A rover's gearmotor sits inside its wheel. One part must hold the motor and serve as the fixed axle that the wheel turns on.

Distances run outboard from the motor's rear face.

- Motor: 43 mm across, 0 to 16. Gearhead: 28 mm across, 16 to 43, with four M3 threads on a 21 mm circle in its front face and an 8 mm shaft.
- Rear: a carrier plate closes the motor's end at -1.7, with a pilot 43.06 mm across and three M3 screws on a 49 mm circle at 90°, 225° and 315°.
- Wheel bearings, 30 x 37 x 4 mm: at 18.2 to 22.2 and 32 to 36. Their inner rings slide on and are 32.4 mm across.
- A retainer slips over the outboard end and shares the gearhead's screws.
- Everything stays within 62 mm diameter.
- Loads: 38 N of weight at 24.5, 38 N sideways at the ground, 67.5 mm below, and 2.6 N m of motor reaction.

Yearly need: 600.

The bearings are only 2 mm larger in bore than the gearhead, so the axle can be a tube round it. That puts the bearings on both sides of the load instead of beyond the motor.

It is turned from 6061 and anodised. The motor goes in from behind, into a 43.1 mm bore and then a 28.05 mm one, up to a 1.2 mm front wall with the four screw holes. The bearing journal is 29.99 mm, which leaves a wall just under 1 mm. A shoulder of 32.2 mm stops the inner ring without touching the seal.

Round the motor the can is 45.5 mm across with a 1.2 mm wall. A 55 mm flange at the rear takes the carrier's three screws. Between motor bore and journal is a web about 1.4 mm thick; every wheel load crosses it, so it is the place to watch in a load test.

The part in CadQuery (millimetres):

```python
"""Motor can. Holds the gearmotor, and is the axle: the wheel's bearings sit on it round the gearhead. z runs outboard, and the motor's rear face is at z = 13."""

import math
import cadquery as cq

LEAD_IN = 0.3
CLEAR = {2.5: 2.9, 3: 3.4, 4: 4.5}  # clearance holes


def sin(degrees):
    return math.sin(math.radians(degrees))


def cos(degrees):
    return math.cos(math.radians(degrees))


def circle(diameter, count, start=0):
    return [(diameter / 2 * cos(start + 360 * k / count), diameter / 2 * sin(start + 360 * k / count)) for k in range(count)]


WHEEL_BEARING = (30, 32.4, 37, 4)
SLIDE = 0.01
MOTOR_D = 43
MOTOR_U = (13, 29)
GEAR_D = 28
GEAR_FACE = 56
SHAFT_D = 8
MOTOR_SCREWS = circle(21, 4, 45)
CARRIER_D = 55
CARRIER_U = (8.3, 11.3)
CAN_SCREWS = [circle(49, 8)[k] for k in (2, 5, 7)]
CAN_BORE, CAN_D, CAN_FLANGE, CAN_STEP, CAN_FACE, NOSE_BORE = MOTOR_D + 0.1, 45.5, 15.5, 30.7, GEAR_FACE + 1.2, SHAFT_D + 0.5
BEARING_U = (31.2, 45)
RING_SHOULDER = 32.2


def turned(*profile):
    """A body of revolution about z, from its section as (radius, z)."""
    return cq.Workplane("XZ").polyline(profile).close().revolve(360, (0, 0, 0), (0, 1, 0))


def plain(diameter, z0, z1, edge=LEAD_IN):
    """The side of a cylinder with chamfered ends; a negative edge gives a bore's."""
    r = diameter / 2
    return [(r - edge, z0), (r, z0 + abs(edge)), (r, z1 - abs(edge)), (r - edge, z1)]


CAN_OUTSIDE = [*plain(CARRIER_D, CARRIER_U[1], CAN_FLANGE), *plain(CAN_D, CAN_FLANGE - LEAD_IN, CAN_STEP)[1:], (RING_SHOULDER / 2, CAN_STEP), (RING_SHOULDER / 2, BEARING_U[0]),
               *plain(WHEEL_BEARING[0] - SLIDE, BEARING_U[0] - LEAD_IN, CAN_FACE)[1:]]
CAN_INSIDE = [*plain(CAN_BORE, CARRIER_U[1], MOTOR_U[1] + 2 * LEAD_IN, -LEAD_IN)[:3], *plain(GEAR_D + 0.05, MOTOR_U[1] + LEAD_IN, GEAR_FACE + LEAD_IN, -LEAD_IN)[:3],
              (NOSE_BORE / 2, GEAR_FACE), (NOSE_BORE / 2, CAN_FACE)]

can = (
    turned(*CAN_OUTSIDE, *reversed(CAN_INSIDE))
    .copyWorkplane(cq.Workplane("XY", origin=(0, 0, CAN_FACE)))
    .pushPoints(CAN_SCREWS)
    .hole(3)  # M3
    .pushPoints(MOTOR_SCREWS)
    .hole(CLEAR[3], CAN_FACE - GEAR_FACE)
)

result = can
```
